Please design the outer skin of the lower left door on our indoor hotel delivery robot. Datum: floor level, midway between the drive wheels, x to the right seen from the front, front towards -y.

The skin continues the body's rounded surface from x -2 round the corner to y -133. At z 450 that surface lies at y -274 in the middle and x -225 at the rear edge. The door runs from z 239.5 to 560; the band above starts at z 562 and the side cover at y -131. A 6 mm wide foam strip on the other door presses on the inner edge.

An inner panel carries the hinges. It meets the skin at x -22 and -158, z 272, 390 and 500, and at x -100, z 257 and 500. Those seats face forward, 3.5 mm ahead of a surface 13.6 mm inside the skin. The door swings outward under about 15 N. While shut it is bolted, and a hand can pull at its lower edge from the open slot below. Silver, 3,000 a year.

The skin is a visible, double-curved shell in silver, so I mould it in ABS and paint it. The mould opens to the front, which leaves the outer face free of parting lines.

The wall is 3 mm. Along top, bottom and inner edge it turns in to 12 mm depth, which stiffens the rim and gives the other door's foam a flat, 2.6 mm thick edge to press on. These edges must leave the mould, so top and bottom each draw in by 1.3 mm towards the front and the inner edge leans by half a degree.

Eight round bosses stand on the inside where the panel seats. They are 6.3 mm across at the seat, with 2.3 mm cores for 2.9 mm thread-forming screws driven from behind, so no screw shows outside. Sink marks might: at the foot the bosses' walls are about 2.2 mm thick, over 70% of the skin's 3 mm, where about 60% is the usual limit under a visible face. So each foot has a groove round it, 2 mm wide and 0.9 mm deep, and its core runs 0.9 mm into the wall. With both, the thickest spot at the foot measures under 2.9 mm, less than the skin itself; without them it would be some 3.5 mm. At 15 N the eight screws are loaded lightly; their number keeps skin and panel together over the whole height, so that the two act as one hollow door. Shut and bolted, the door may take a hand's pull of some 100 N. Even one screw alone holds that: of the 6 mm that it reaches into its boss, about 3.7 mm is full thread, sheared at 100 / (π × 2.9 × 3.7) = 3 MPa, where ABS bears some 20 MPa. The 2.1 mm of wall left in that boss's groove would bend at about 1.7 × 100 / 2.1² = 39 MPa, reckoned as a flat plate ten times as wide as the boss; ABS breaks in bending at some 65 MPa.

CAD program (build123d, mm):

```python
"""Lower left door."""

import math
from bisect import bisect
from functools import cache
from build123d import *

TRUNK = (
    (20, 215, -251, -30, 255, 0.52, 0.52, 0),
    (84, 217, -254, -30, 258, 0.52, 0.52, 0),
    (140, 223, -264, -30, 267, 0.53, 0.52, 0),
    (206, 228, -270, -30, 273, 0.54, 0.52, 0),
    (300, 229.5, -273, -30, 274.5, 0.54, 0.52, 0),
    (450, 229.5, -274.5, -30, 272, 0.54, 0.52, 0),
    (575, 229.5, -274.5, -30, 264, 0.54, 0.52, 0),
    (700, 229.5, -273, -30, 252, 0.54, 0.52, 0),
    (800, 229, -268, -30, 240, 0.54, 0.52, 0),
    (855, 227, -261, -30, 232, 0.55, 0.52, 0),
    (895, 221, -253, -30, 226, 0.57, 0.52, 0),
    (940, 210, -241, -30, 219, 0.61, 0.52, 0),
)
WALL, THIN = 3, 2.5  # outer and inner mouldings
FOOT_GROOVE = (2, 0.9)  # width and depth, round a boss's foot
LEVEL = 347  # from the lower cabin to the upper one
SLOT_Z = (206, 240)
DOOR_Z = ((239.5, 560), (588, 930.5))
DOOR_GAP = 4
DOOR_BACK = -133
DOOR_RIM = 12
DOOR_SHOULDER = ((DOOR_BACK, 860), (-186, DOOR_Z[1][1]))  # the slanted top corner of an upper leaf
NOTCH = Plane((0, -253.5, 891), (1, 0, 0), (0, -0.966, 0.259))  # on the skin, at the foot of the bevel
LIP_DEPTH = 14.5
LEAF_SCREWS = (*((x, z) for x in (22, 158) for z in (272, 390, 500)), (100, 257), (100, 500))


def row_at(rows, z):
    """The row at height z, on curves that pass through the given rows and never overshoot them."""
    rates = [[(v - u) / (b[0] - a[0]) for u, v in zip(a, b)] for a, b in zip(rows, rows[1:])]
    inner = [[2 * p * q / (p + q) if p * q > 0 else 0 for p, q in zip(a, b)] for a, b in zip(rates, rates[1:])]
    slopes = [rates[0], *inner, rates[-1]]
    k = min(max(bisect([r[0] for r in rows], z) - 1, 0), len(rows) - 2)
    h = rows[k + 1][0] - rows[k][0]
    t = (z - rows[k][0]) / h
    weights = ((1 + 2 * t) * (1 - t) ** 2, t * t * (3 - 2 * t), t * (1 - t) ** 2 * h, t * t * (t - 1) * h)
    return [
        sum(w * v for w, v in zip(weights, column)) for column in zip(rows[k], rows[k + 1], slopes[k], slopes[k + 1])
    ]


def corner(t, full):
    """A point on a full, rounded corner that runs from (0, 1) to (1, 0)."""
    weights = [math.comb(4, k) * t**k * (1 - t) ** (4 - k) for k in range(5)]
    handles = (0, full, 0.98, 1, 1)
    return sum(w * h for w, h in zip(weights, handles)), sum(w * h for w, h in zip(weights, handles[::-1]))


def on_row(row, turn):
    """The point of a row at turn 0 (front), 1 (side) to 2 (back)."""
    z, half, front, wide, back, full_front, full_back, rise = row
    u, v = corner(turn, full_front) if turn <= 1 else corner(2 - turn, full_back)
    y = wide + v * ((front if turn <= 1 else back) - wide)
    return Vector(half * u, y, z + (y - front) * math.tan(math.radians(rise)))


def section(rows, z, inset=0.0):
    """The closed outline at height z, inset square to the skin."""
    row, below, above = (row_at(rows, z + step) for step in (0, -0.5, 0.5))
    up = Vector(0, 0, 1).rotate(Axis.X, row[7])
    points, turns = [], [k / 6 for k in range(13)]
    for turn in turns:
        out = (on_row(row, turn + 0.001) - on_row(row, turn - 0.001)).cross(up).normalized()
        climb = on_row(above, turn) - on_row(below, turn)
        point = on_row(row, turn) - out * inset * math.hypot(1, climb.dot(out) / climb.dot(up))
        points.append(Vector(point.X if 0 < turn < 2 else 0, point.Y, point.Z))
    ends = [Vector(4 * full * (row[1] - inset), 0, 0) for full in (row[5], -row[6])]
    right = Edge.make_spline(points, ends, parameters=turns, scale=False)
    left = Edge.make_spline([Vector(-p.X, p.Y, p.Z) for p in points[::-1]], ends[::-1], parameters=turns, scale=False)
    return Wire([right, left])


@cache
def hull(rows, inset, z0, z1):
    """The solid inside the skin between two heights, less an even inset."""
    numbered = [(k, row[0]) for k, row in enumerate(rows)]
    first, last = (
        min((k / 200 for k in range(-60, 200 * len(rows) - 199)), key=lambda s: abs(row_at(numbered, s)[1] - z))
        for z in (z0, z1)
    )
    count = max(4, round(2.5 * (last - first)))
    heights = [z0, *(row_at(numbered, first + (last - first) * k / count)[1] for k in range(1, count)), z1]
    return Solid.make_loft([section(rows, z, inset) for z in heights])


def skin_y(x, z, inset=0.0, back=False, rows=TRUNK):
    """The y of the skin at x and z, at the front or at the back."""
    edge = section(rows, z, inset).edges().sort_by(Axis.X)[-1]
    near, far = float(back), 0.5
    for _ in range(20):
        middle = (near + far) / 2
        near, far = (middle, far) if (edge @ middle).X < abs(x) else (near, middle)
    return round((edge @ near).Y, 1)


Y = Vector(0, 1, 0)
Z = Vector(0, 0, 1)
TOP = Plane.XY
SIDE = Plane.YZ
PILOT = {2.9: 2.3, 3.5: 2.8}  # holes for thread-forming screws


def slope(degrees):
    return math.tan(math.radians(degrees))


def mirrored(half):
    """A whole outline from its right half."""
    return [*half, *((-p[0], *p[1:]) for p in half[::-1] if p[0])]


def oblong(u0, u1, v0, v1, r=0.0):
    return [(u0, v0, r), (u1, v0, r), (u1, v1, r), (u0, v1, r)]


def rounds(corners):
    """Start, middle and end of the round at each corner (u, v, radius)."""
    for before, here, after in zip([corners[-1], *corners], corners, [*corners[1:], corners[0]]):
        at, r = Vector(*here[:2]), here[2] if len(here) > 2 else 0
        a, b = ((Vector(*p[:2]) - at).normalized() for p in (before, after))
        half = math.radians(a.get_angle(b)) / 2
        middle = at + (a + b).normalized() * r * (1 / math.sin(half) - 1) if r else None
        yield at + a * r / math.tan(half), middle, at + b * r / math.tan(half)


def outline(corners):
    """A closed wire through corners (u, v) or (u, v, radius)."""
    arcs, edges = list(rounds(corners)), []
    for (start, middle, end), following in zip(arcs, [*arcs[1:], arcs[0]]):
        if middle is not None:
            edges.append(Edge.make_three_point_arc(start, middle, end))
        if (following[0] - end).length > 1e-6:
            edges.append(Edge.make_line(end, following[0]))
    return Wire(edges)


def grown(corners, by):
    """The corners of an outline that is larger all round."""
    points, out = [Vector(*p[:2]) for p in corners], []
    sense = math.copysign(1, sum(a.cross(b).Z for a, b in zip(points, [*points[1:], points[0]])))
    for k, at in enumerate(points):
        a, b = (at - points[k - 1]).normalized(), (points[(k + 1) % len(points)] - at).normalized()
        moved = at + (a + b).cross(Z) * sense * by / (1 + a.dot(b))
        r = corners[k][2] if len(corners[k]) > 2 else 0
        out.append((moved.X, moved.Y, r and max(r + by * math.copysign(1, a.cross(b).Z * sense), 0.5)))
    return out


def prism(plane, corners, start, end, draft=0.0):
    """An outline carried from one height over its plane to another; with draft it narrows on the way."""
    first = plane.offset(start) * outline(corners)
    if not draft:
        return Solid.extrude(Face(first), plane.z_dir * (end - start))
    return Solid.make_loft(
        [first, plane.offset(end) * outline(grown(corners, -abs(end - start) * slope(draft)))], ruled=True
    )


def peg(at, way, d, length, flare=0.0):
    """A round from a point along a way; with flare it widens."""
    plane = Plane(at, z_dir=way)
    if flare:
        return Solid.make_cone(d / 2, d / 2 + length * slope(flare), length, plane)
    return Solid.make_cylinder(d / 2, length, plane)


def boss(at, way, screw, length):
    """A cored screw boss, from its seat towards the wall that carries it."""
    return peg(at, way, 2 * screw + 0.5, length, 0.7) - peg(at, way, PILOT[screw], length, -0.55)


def cut(*solids):
    add(list(solids), mode=Mode.SUBTRACT)


def notch(by):
    """The bevelled scoop in the top of the upper leaves, grown by a wall."""
    outer = mirrored([(71, -6, 24), (117, 68)])
    inner = mirrored([(63, 23, 24), (104, 68)])
    return Solid.make_loft([NOTCH.offset(h) * outline(grown(o, by)) for o, h in ((outer, 4), (inner, -16))], ruled=True)


def behind_notch(depth):
    """All that lies deeper than this behind the plane of the scoop."""
    return prism(NOTCH, oblong(-300, 300, -800, 300), -depth, -800)


def leaf_screws(storey):
    """The middles of the pads by which an inner panel is screwed to its skin."""
    return [(x, skin_y(x, z + storey * LEVEL, DOOR_RIM + 1.6), z + storey * LEVEL) for x, z in LEAF_SCREWS]


def trunk(inset, z0=SLOT_Z[1]):
    """The body inside the skin, less an inset, for a cover that begins at the height z0."""
    return hull(TRUNK, inset, *((40, 600) if z0 < SLOT_Z[1] else (230, 938)))


@cache
def door_skin(storey):
    (z0, z1), edge = DOOR_Z[storey], DOOR_GAP / 2
    back = [(*DOOR_SHOULDER[0], 60), (*DOOR_SHOULDER[1], 3)] if storey else [(DOOR_BACK, z1)]
    rim_end, fall = (-200, 0.9) if storey else (-152, 1.3)
    side_view = [(-280, z0 + 1.3), (DOOR_BACK, z0), *back, (-280, z1 - fall)]
    inside_rims = [
        (-280, z0 + 1.3 + THIN), (-152, z0 + THIN), (-152, z0 - 5), (-100, z0 - 5), (-100, z1 + 5),
        (rim_end, z1 + 5), (rim_end, z1 - THIN), (-280, z1 - fall - THIN),
    ]
    room = trunk(WALL) & prism(SIDE, inside_rims, -20, 300)
    room = room.cut(prism(TOP, [(-30, -290), (edge + 2.8, -290), (edge + 2, -200), (-30, -90)], z0 - 9, z1 + 9))
    seats, (width, depth) = [Vector(at) - Y * 3.5 for at in leaf_screws(storey)], FOOT_GROOVE
    # Against sink marks, a groove surrounds each boss's foot and its core runs as deep into the wall
    room = room.fuse(*(peg(at, -Y, 6.7 + 2 * width, 20, -0.7) & trunk(WALL - depth) for at in seats))
    room = room.cut(*(boss(at, -Y, 2.9, 20) for at in seats))
    outer = trunk(0)
    if storey:
        outer -= notch(0)
        outer = outer.fillet(4, [edge for edge in outer.edges() if 880 < (edge @ 0.5).Z < z1 and (edge @ 0.5).Y < -240])
    with BuildPart() as skin:
        add(outer & prism(SIDE, side_view, -20, 300))
        cut(prism(TOP, [(-30, -290), (edge + 0.2, -290), (edge - 0.6, -200), (-30, -90)], z0 - 9, z1 + 9))
        cut(room - notch(4.5) if storey else room)
        cut(trunk(DOOR_RIM) & behind_notch(LIP_DEPTH) if storey else trunk(DOOR_RIM))
    return skin.part


part = door_skin(0)

with BuildPart() as twin:
    mirror(part, about=Plane.YZ)

result = twin.part
```
